The front of an electrical wall box opens for service and carries the controls. Coordinates are x and y from the middle of its face, with depth measured behind it.
- Doorway: 200 × 270 mm. A stop lip lies 15 mm deep at the right and along most of the top and bottom.
- Hinge: 4.2 mm upright pins, top and bottom, at x -85.5 and 7.5 mm deep.
- Four 10 mm lamps at x -54, y 20, 48, 76 and 104.
- One 22 mm push button (IEC 60947-5-1) at 0, -65.
- One cam lock, 19 mm thread with 16 mm flats, at 62, 0; the key must not turn its barrel.
- A printed film is glued over the face.
- A 50 N push at the middle may move it 1 mm at most.
- Indoors; 3,000 a year.

Stiffness decides the sheet. Taken as a plain plate held at its edges, 196 × 266 mm of 1.5 mm steel gives 0.43 mm under 50 N at the middle; 1 mm steel would give 1.5 mm. So it is 1.5 mm DC01, laser cut with all control openings and folded on four sides.

The outline leaves 2 mm all round. The flanges are 15 mm deep, so the right, top and bottom ones land on the stop lip, and the top and bottom ones also carry the hinge. Their 4.5 mm pin holes are drilled in line after bending, because two folds would otherwise add their errors. The side flanges run full height and close the corners, with a 0.2 mm seam to the other two.

Lamp holes are 10.2 mm and the button hole is 22.5 mm. The lock hole is 19.3 mm with flats 16.3 mm apart, which hold the barrel against the key.

The part in build123d (millimetres):

```python
"""Door."""

from build123d import *

WIDTH = 250
HEIGHT = 320
DOOR_T = 1.5
FRAME = 25
RECESS = 13
SEAM = 0.2
GAP = 2
PROUD = 2
DOOR_W, DOOR_H = WIDTH - 2 * (FRAME + GAP), HEIGHT - 2 * (FRAME + GAP)
HINGE_X = 12.5 - DOOR_W / 2
HINGE_Y = 5.5
PIN_HOLE = 4.5
LAMP_X, LAMP_ZS, LAMP_HOLE = -54, [264 - 28 * i for i in range(4)], 10.2
BUTTON_Z, BUTTON_HOLE = 95, 22.5  # IEC 60947-5-1 panel hole
LOCK_X = 62
LOCK_Z = HEIGHT / 2
LOCK_D = 19
LOCK_FLATS = 16
UP = (Align.CENTER, Align.CENTER, Align.MIN)


def folded(points, t):
    """Section of a bent sheet, from the corners of its middle line."""
    with BuildSketch() as section:
        for side in (Side.LEFT, Side.RIGHT):
            with BuildLine():
                FilletPolyline(*points, radius=1.5 * t)
                offset(amount=t / 2, side=side)
            make_face()
    return section.sketch


def both_sides(points):
    """The right half of an outline, followed by its mirror image."""
    return [*points, *[(-x, y) for x, y in reversed(points)]]


def door_holes():
    with BuildSketch() as holes:
        with Locations((LOCK_X, LOCK_Z - HEIGHT / 2)):  # cam lock hole, 19 with 16 flats
            Circle(LOCK_D / 2 + 0.15)
            Rectangle(LOCK_FLATS + 0.3, 2 * LOCK_D, mode=Mode.INTERSECT)
        with Locations(*[(LAMP_X, z - HEIGHT / 2) for z in LAMP_ZS]):
            Circle(LAMP_HOLE / 2)
        with Locations((0, BUTTON_Z - HEIGHT / 2)):
            Circle(BUTTON_HOLE / 2)
    return holes.sketch


half, bend, deep = DOOR_T / 2, 2 * DOOR_T, PROUD + RECESS
with BuildPart() as door:
    for plane, across, along in ((Plane.XZ, DOOR_W, DOOR_H), (Plane.YZ, DOOR_H, DOOR_W)):
        with BuildSketch(plane):
            add(folded(both_sides([(across / 2 - half, -deep), (across / 2 - half, -half)]), DOOR_T))
        extrude(amount=along / 2 - bend, both=True)
    with Locations((0, 0, -deep)), GridLocations(DOOR_W - DOOR_T, 0, 2, 1):  # the side flanges close the corners
        Box(DOOR_T, DOOR_H, deep - bend, align=UP)
    with Locations((0, 0, -deep)), GridLocations(0, DOOR_H - DOOR_T, 1, 2):
        Box(DOOR_W - 2 * (DOOR_T + SEAM), DOOR_T, deep - bend, align=UP)
    extrude(door_holes(), amount=-DOOR_T, mode=Mode.SUBTRACT)
    with Locations(Pos(HINGE_X, 0, -PROUD - HINGE_Y) * Rot(X=90)):
        Hole(PIN_HOLE / 2)

result = door.part
```
